Four short columns hold the upper frame of a transport robot's tray above its lower frame. Both frames have rails 40 mm wide and high, of aluminium profile. At each corner an M8 screw comes through the middle of the rail, from below and from above, and stands out 18 mm beyond the rail's face toward the column.

The column sets the gap between the frames. In this gap sits an emergency stop box, whose button rises 68 mm above the top of the lower rails. A person must get a hand in from the side and over the button. The tray's underside is 40 mm above the underside of the upper rails.

A column carries up to 400 N down, and about 45 N sideways when the robot brakes. Indoor use; 1,600 a year.

The hand over the button decides the length. At 100 mm the side opening is 100 mm high. The button then ends 32 mm below the upper rails and 72 mm below the tray. More height would only lift the goods.

I saw the column from the same 40 × 40 mm aluminium profile as the rails, so the faces line up at the corners. For 400 N this section is far stronger than needed, but its core bore is useful: at 6.8 mm it is already the tapping size for M8. Each end is simply tapped 22 mm deep, which takes the 18 mm of screw with 4 mm to spare. No plates or brackets are needed.

The square end, 40 mm wide and drawn against the rail by the central screw, resists tipping. The braking force gives at most 45 × 100 = 4,500 N mm there.

The part in CadQuery (millimetres):

```python
"""Upright."""

import cadquery as cq

PROFILE, SLOT, SLOT_LIP, SLOT_DEPTH, CORE_BORE = 40, 8.2, 4.5, 12.2, 6.8  # profile 40 x 40, slot 8, two faces closed
SLOT_EDGE_R = 0.5  # at the slots' mouths
UPRIGHT_L = 100


def rounded(corners, length):
    """A prism along z over a polygon through (x, y) or (x, y, radius) corners."""
    prism = cq.Workplane("XY").polyline([corner[:2] for corner in corners]).close().extrude(length / 2, both=True)
    for x, y, radius in (corner for corner in corners if len(corner) == 3):
        prism = prism.edges("|Z").edges(cq.selectors.NearestToPointSelector((x, y, 0))).fillet(radius)
    return prism


def profile(length):
    """A length of profile 40 x 40 with slot 8 along z; the slots toward +x and +y are open, and the other two faces are closed."""
    half = PROFILE / 2
    floor, lip = half - SLOT_DEPTH, half - SLOT_LIP
    rail = cq.Workplane("XY").box(PROFILE, PROFILE, length).edges("|Z").fillet(3)
    rail = rail.cut(cq.Workplane("XY").circle(CORE_BORE / 2).extrude(length / 2, both=True))
    rail = rail.cut(
        cq.Workplane("XY").rarray(30.5, 30.5, 2, 2).rect(5.5, 5.5).extrude(length / 2, both=True).edges("|Z").fillet(1)
    )
    for turn in (0, 90, 180, 270):
        mouth = [(lip, 10.25, 0.5), (lip, SLOT / 2), (half + 1, SLOT / 2)] if turn < 180 else [(half - 2, 10.25, 1)]
        side = [(floor, 6, 1), (12, 10.25, 1)] + mouth
        slot = rounded([(x, -y, *r) for x, y, *r in side] + side[::-1], length)
        rail = rail.cut(slot.rotate((0, 0, 0), (0, 0, 1), turn))
    mouths = cq.selectors.BoxSelector((half - 1, -SLOT, -1), (half + 1, SLOT, 1)) + cq.selectors.BoxSelector(
        (-SLOT, half - 1, -1), (SLOT, half + 1, 1)
    )
    return rail.edges("|Z").edges(mouths).fillet(SLOT_EDGE_R)


UPRIGHT_THREAD_L = 22

threads = (
    cq.Workplane("XY")
    .pushPoints([(0, 0, UPRIGHT_L / 2), (0, 0, -UPRIGHT_L / 2)])
    .cylinder(2 * UPRIGHT_THREAD_L, 4)
)
upright = profile(UPRIGHT_L).cut(threads)

result = upright
```
